A removable spray tank sits on two parallel beams and hangs down between them. One of these parts on each beam carries and centres it.

1. Datum: the beam's inner top edge. The beam is 25 mm wide and 45 mm high, with 1.5 mm corner radii.
2. The tank's ledge lies 3 mm above the beam. Its flat runs from about 2.5 mm inboard of the datum to 3 mm outboard, and then curves up.
3. The tank's flank hangs 4 mm inboard of the datum. The corner between flank and ledge has a 1.5 mm radius.
4. The ledge is 115 mm long.
5. The tank is dropped in by hand and must not rattle or wear on metal.
6. Load on each side: 150 N downward.
7. Exposed to crop chemicals and rain. Quantity: 1,200 a year.

The pad must work on two faces of the beam, so its section is an angle. The section is constant, which lets me cut it from an extruded EPDM strip and bond it on, with no mould.

The upper leg is 3 mm thick and 12.5 mm wide outboard of the edge. The other leg hangs 33 mm down the beam's inner face. It is 3.5 mm thick and leaves 0.5 mm to the tank's flank, so the tank drops in freely but cannot shift far.

The inner top edge slopes by 1 mm over its 3 mm height. This leads the tank in and clears the radius under its ledge.

At 102 mm long, the pad meets the ledge over about 5.5 mm of width. Only 1.5 mm of this lies over the flat of the beam; the rest is over the beam's corner radius and the hanging leg, which give less support. If that 1.5 mm took all 150 N, it would press with about 1 MPa, which solid rubber still bears.

The model, in build123d:

```python
"""Tank pad. The origin is on the beam's inner top edge, at one end of the pad; X points outboard, Y up and Z along the beam."""

from functools import cache
from build123d import *

BEAM_X = 100.5
BEAM_W = 25
PAD_Y, PAD_T, PAD_W, PAD_H, TANK_PLAY = (-56, 46), 3, 16, 36, 0.5  # rubber angles on the beams carry and centre the tank
WELL_HALF = 84


def anticlockwise(points):
    area = sum(a[0] * b[1] - a[1] * b[0] for a, b in zip(points, [*points[1:], points[0]]))
    return list(points) if area > 0 else list(points)[::-1]


def outline(points, plane=Plane.XY, r=0):
    with BuildSketch(plane) as sketch:
        Polygon(*anticlockwise(points), align=None)
        if r:
            fillet(sketch.vertices(), r)
    return sketch.sketch


PAD_FACE = WELL_HALF + TANK_PLAY - BEAM_X + BEAM_W / 2
PAD_SECTION = [(0, 0), (PAD_FACE + PAD_W, 0), (PAD_FACE + PAD_W, PAD_T), (PAD_FACE + 1, PAD_T), (PAD_FACE, 0), (PAD_FACE, PAD_T - PAD_H), (0, PAD_T - PAD_H)]


@cache
def make_tank_pad():
    with BuildPart() as part:
        extrude(outline(PAD_SECTION), PAD_Y[1] - PAD_Y[0])
    return part.part


result = make_tank_pad()
```
